We need a cover for the pivot of a robot's wrist; it turns with the wrist. Let x be the pivot axis and -z the direction of the tool.

The wrist body is a 56 mm round neck that steps out to 61 mm at z = -43. Above, it narrows to a tongue that ends at z = 22, with an M3 thread in its top at x = 2, y = 0. A reducer enters from +x: 56 mm across, with a 73 mm flange from x = 31. From -x comes a cable coil of up to 30.4 mm radius. The forearm's covers stand still at x = -32 and 32, and its end wall at y = 65.

The cover is pushed on from above before the wrist is hung in the forearm. It carries no load but a wiping hand. Coffee and steam are about. 100 pieces a year.

Things enter from both ends of the pivot, so the cover is an open drum about x. Its inside radius is 39.5 mm, which clears the 73 mm flange by 3 mm and the coil by 9. With a 2.5 mm wall the outside is 84 mm, well short of the forearm's end wall. The drum is 62.6 long, which leaves 0.7 mm to the still covers on each side.

A short 61 mm collar leads down to the step in the wrist body, flush with it, and stops 0.3 mm above. Its bore is 56.6 mm, so it slides over the neck and centres the drum.

Two M3 screws then hold it down, at x = 2, y = -18 and 18, each in a 10 mm pillar that stands on the tongue and runs up into the drum's wall. The heads are sunk, on 5 mm floors.

With a single screw at y = 0, only its friction would keep the cover from turning about z: the collar is round, and the screw would stand just 2 mm off its axis. A turn of 1 degree shuts the 0.7 mm gap at the drum's ends, and a wiping hand can do that. With two, the play in the 3.4 mm screw holes lets the drum's edges move 0.5 mm at most. The wrist body's designer is asked for M3 threads, 6 mm deep, at these two places instead of the one at y = 0.

A drum crossed by a collar has undercuts for any simple mould. PA12 sintered, filled and painted suits 100 a year.

The part in build123d (millimetres):

```python
"""Wrist cover."""

from build123d import *

THIN_SHELL = 2.5
FOREARM_R = 42
WRIST_GAP = 32
WRIST_D = 61
WRIST_NECK = 56
WRIST_STEP = -43
TONGUE_TOP = 22
COVER_SCREWS = [(2, -18), (2, 18)]  # set apart, so that the cover can't turn about z
CLEAR = {2: 2.4, 2.5: 2.9, 3: 3.4, 4: 4.5, 5: 5.5, 6: 6.6, 8: 9}
HEAD = {2: 3.8, 2.5: 4.5, 3: 5.5, 4: 7, 5: 8.5, 6: 10, 8: 13}
CUT = Mode.SUBTRACT
WAY = {"x": Vector(1, 0, 0), "y": Vector(0, 1, 0), "z": Vector(0, 0, 1)}
O = (0, 0)


def plane(axis, at):
    return {"x": Plane.YZ.offset(at), "y": Plane.XZ.offset(-at), "z": Plane.XY.offset(at)}[axis]


def discs(d, points=(O,)):
    with BuildSketch() as s:
        with Locations(*points):
            Circle(d / 2)
    return s.sketch


def slab(axis, sketch, a, b, mode=Mode.ADD):
    """Extrudes a sketch from a to b along the axis."""
    return extrude(plane(axis, min(a, b)) * sketch, amount=abs(b - a), dir=WAY[axis], mode=mode)


def rod(axis, d, a, b, points=(O,), mode=Mode.ADD):
    return slab(axis, discs(d, points), a, b, mode)


def holes(axis, d, a, b, points=(O,)):
    return rod(axis, d, a, b, points, CUT)


def counterbored(axis, size, mouth, seat, end, points):
    holes(axis, CLEAR[size], mouth, end, points)
    holes(axis, HEAD[size] + 1, mouth, seat, points)


half = WRIST_GAP - 0.7
with BuildPart() as room:
    rod("x", 2 * (FOREARM_R - THIN_SHELL), -half, half)
    holes("z", 10, TONGUE_TOP, FOREARM_R, COVER_SCREWS)  # the screws' pillars stay standing here
with BuildPart() as p:
    rod("x", 2 * FOREARM_R, -half, half)
    rod("z", WRIST_D, WRIST_STEP + 0.3, -10)
    add(room.part, mode=CUT)
    holes("z", WRIST_NECK + 0.6, WRIST_STEP, 0)
    counterbored("z", 3, FOREARM_R, TONGUE_TOP + 5, TONGUE_TOP, COVER_SCREWS)

result = p.part
```
